A robot's front bumper rides on two 14 mm studs that slide in plastic guides, and a spring pushes each stud forward with roughly 6 N; 300 of this part are needed a year, one for the rear end of each stud. It has to stop the stud from leaving its guide, whose bore widens to a slot 18 mm wide, and at rest its front face must also hold down a switch roller, 4.8 mm in diameter, that sits 15.3 mm to one side of the stud's axis. A 2.9 mm tapping screw with a 5.5 mm head enters the stud's end on the axis, and a rib of the guide passes 22 mm below it.

One disc can do both jobs, as stop and as switch cam. At 40 mm across it can't enter the 18 mm slot, reaches 4.7 mm past the roller's middle, and still clears the rib by 2 mm. Being round, it works in any position, so the single screw in its 3.2 mm hole needs no key against turning. When the bumper is pushed, the disc moves away from the roller, and no blow can reach the switch. I laser cut it from 1.5 mm stainless 304: the roller gets a smooth face that won't rust and needs no coating, and the disc stays flat when the spring throws the bumper back against the guide.

The model, in FreeCAD:

```python
"""Bumper washer."""

import FreeCAD as App
import Part
from FreeCAD import Vector

BUMPER_WASHER = (40, 1.5)
UP = Vector(0, 0, 1)

d = BUMPER_WASHER[0]
bore = 3.2
z0 = 0
z1 = BUMPER_WASHER[1]

ring = Part.makeCylinder(d / 2, z1 - z0, Vector(0, 0, z0), UP)
ring = ring.cut(Part.makeCylinder(bore / 2, z1 - z0 + 2, Vector(0, 0, z0 - 1), UP))

result = ring
Part.show(result)
```
